This part joins a solar cleaning robot's beam to its upper drive unit. x runs from the middle, z up from the module frames (mm).

- Beam, z 160: M8 at x ±38, 18 above and below; a 15 mm cable plug passes on the axis.
- Gearboxes, x ±165, z 60: 20 mm sleeve on the axis, M5 at ±21 × ±19, 4 mm dowels at ±22, pitch scatter 0.05. This part holds in their 32 mm bearings, whose inner rings turn and are 20.4 mm across, and the sleeves' seal lips run on it from 26 mm out.
- Brush, z 53.5: 15 mm shaft, M6 at x ±26.5; sinks 5 with wear.
- Brush motor, z 223.5: 32 mm boss, M5 on a 44 mm circle, on its axes; moves 5 down, 1 up.
- Travel motor, z 277: 45 mm body passes through.
- Spacers: M5 at x ±74, z 205.
- Cover and seal close round x ±212 up to z 112, then ±158 narrowing to ±77 at z 314. Where it meets this part, the cover's inside lies 3 to 4 mm outside that line; the seal is 5 mm sponge.
- Passing modules reach z 20.
- The beam pulls 150 N out of plane, and bends this part with up to 25 N·m at its lower screws.
- 1,500 a year.

Every neighbour meets one plane, so a flat sheet does the job: 5 mm 5052-H32, laser cut, with no tool to pay for.

The beam's bending is worst at its lower screws. Even if only the 100 mm round them carried it, less two 9 mm holes, 25,000 / 342 = 73 MPa.

Holes that only locate are round, and those that must adjust are slots. The brush shaft and its two bolts get 5 mm of travel. The brush motor's boss and screws get 6 mm, placed for 5 down and 1 up. The dowel holes are 4.1 mm, which takes up the scatter of the dowels' pitch. A laser can miss that size by 0.1 mm in 5 mm sheet, so it cuts these four at 3.8 mm, and they are reamed to 4.1.

The travel motor passes a 46 mm hole, and the cable plug a 20 mm one. The sleeves pass 23 mm holes, which clear the bearings' inner rings and leave a face for their outer rings and for the seal lips. The edge follows the cover 1 mm inside its outline, which leaves 4 to 5 mm for the 5 mm seal and so squeezes it. The bottom is cut off at z 24, 4 mm above the highest module that passes.

The part in FreeCAD (millimetres):

```python
"""Upper inner plate, drawn lying down: y is the brief's z, and z = 0 is the face on the gearboxes."""

import math
import FreeCAD as App
import Part
from FreeCAD import Vector

GLASS_Z = -1.5
WHEEL_D = 120
WHEEL_X = 165
AXLE_Z = WHEEL_D / 2
UPPER_TOP = 314
SHOULDER_Z = 112
SHOULDER_X, WAIST_X, FLANK_SLOPE, OUTLINE_R, WAIST_R = 212, 158, 0.4, 16, 30
GASKET_INSET = 1
STEP_Z = 24  # the plate ends this high, and passes modules that stand 20 proud and 20 up the slope
BOX_SCREWS = [(x, y) for x in (-21, 21) for y in (-19, 19)]
DOWEL_X = 22
DOWEL_D = 4
DOWEL_PLAY = 0.1
SHAFT_D = 15
SEAL_HOLE = 23
INNER_T = 5
SPACER_X = 74
SPACER_Z = 205
CABLE_HOLE = 20
MOTOR_BELOW_TOP = 37
TRAVEL_D = 45
BEAM_Z = 160
PLUG_PORTS = [(x, y) for y in (18, -18) for x in (-38, 38)]
BRUSH_D, BRUSH_PRESS = 140, 15  # a step of 20 between modules lifts the brush 10, and its soft bristles, 42 long, still press 5
BRUSH_Z = GLASS_Z + BRUSH_D / 2 - BRUSH_PRESS
UNIT_BOLTS = 53
BRUSH_MOTOR_Z = BRUSH_Z + 170
BRUSH_PCD = 44
BRUSH_BOSS = 32
TAKE_UP, MOTOR_SLOT, SLOT_DROP = 5, 6, 2  # brush and motor set 5 down as the bristles wear, and the motor 1 up to tension the belt


def polar(radius, degrees):
    return radius * math.cos(math.radians(degrees)), radius * math.sin(math.radians(degrees))


def square(pcd, first=45):
    return [polar(pcd / 2, first + 90 * k) for k in range(4)]


def top_x(top):
    return round(WAIST_X - FLANK_SLOPE * (top - SHOULDER_Z))


def hole(x, y, radius):
    return Part.makeCylinder(radius, INNER_T + 2, Vector(x, y, -1))


def slot(x, y, travel, width):
    """A slot along y, with its arc centres travel apart."""
    r, h = width / 2, travel / 2
    a, b = Vector(x + r, y - h, -1), Vector(x + r, y + h, -1)
    c, d = Vector(x - r, y + h, -1), Vector(x - r, y - h, -1)
    wire = Part.Wire([
        Part.LineSegment(a, b).toShape(),
        Part.Arc(b, Vector(x, y + h + r, -1), c).toShape(),
        Part.LineSegment(c, d).toShape(),
        Part.Arc(d, Vector(x, y - h - r, -1), a).toShape(),
    ])
    return Part.Face(wire).extrude(Vector(0, 0, INNER_T + 2))


def fillet_corners(shape, corners, radius):
    """Round the upright edges at these corners and at their mirror images."""
    middles = [Vector(side * x, y, INNER_T / 2) for x, y in corners for side in (-1, 1)]
    edges = [e for e in shape.Edges if any(e.CenterOfMass.distanceToPoint(m) < 0.01 for m in middles)]
    return shape.makeFillet(radius, edges)


def housing_plate(top, inset):
    """The housing's outline, drawn in by the inset and ending at the step."""
    run, rise = WAIST_X - top_x(top), top - SHOULDER_Z
    shift = (run - math.hypot(run, rise)) / rise  # the flank's ends move this far in x per unit of inset
    foot = (SHOULDER_X - inset, STEP_Z)
    shoulder = (SHOULDER_X - inset, SHOULDER_Z - inset)
    waist = (WAIST_X + shift * inset, SHOULDER_Z - inset)
    crown = (top_x(top) + shift * inset, top - inset)
    half = [foot, shoulder, waist, crown]
    points = [Vector(x, y, 0) for x, y in half] + [Vector(-x, y, 0) for x, y in reversed(half)]
    solid = Part.Face(Part.makePolygon(points + points[:1])).extrude(Vector(0, 0, INNER_T))
    solid = fillet_corners(solid, [shoulder, crown], OUTLINE_R - inset)
    return fillet_corners(solid, [waist], WAIST_R + inset)


def inner_plate(top):
    """The outline, with the holes for the gearboxes, the spacers and the travel motor."""
    holes = []
    for wheel_x in (-WHEEL_X, WHEEL_X):
        holes.append(hole(wheel_x, AXLE_Z, SEAL_HOLE / 2))
        holes += [hole(wheel_x + x, AXLE_Z + y, 2.75) for x, y in BOX_SCREWS]
        holes += [hole(wheel_x + x, AXLE_Z, (DOWEL_D + DOWEL_PLAY) / 2) for x in (-DOWEL_X, DOWEL_X)]
    holes += [hole(x, SPACER_Z, 2.75) for x in (-SPACER_X, SPACER_X)]
    holes.append(hole(0, top - MOTOR_BELOW_TOP, TRAVEL_D / 2 + 0.5))
    return housing_plate(top, GASKET_INSET).cut(holes)


def brush_seat():
    """The openings for the brush's stub and its flange unit; the slots set how hard the bristles press."""
    y = BRUSH_Z - TAKE_UP / 2
    return [slot(0, y, TAKE_UP, SHAFT_D + 3)] + [
        slot(x, y, TAKE_UP, 6.6) for x in (-UNIT_BOLTS / 2, UNIT_BOLTS / 2)
    ]


openings = brush_seat()
openings.append(hole(0, BEAM_Z, CABLE_HOLE / 2))
openings += [hole(x, BEAM_Z + y, 4.5) for x, y in PLUG_PORTS]

# slots tension the belt
motor_y = BRUSH_MOTOR_Z - SLOT_DROP
openings.append(slot(0, motor_y, MOTOR_SLOT, BRUSH_BOSS + 0.2))
openings += [slot(x, motor_y + y, MOTOR_SLOT, 5.3) for x, y in square(BRUSH_PCD, 0)]

result = inner_plate(UPPER_TOP).cut(openings)
Part.show(result)
```
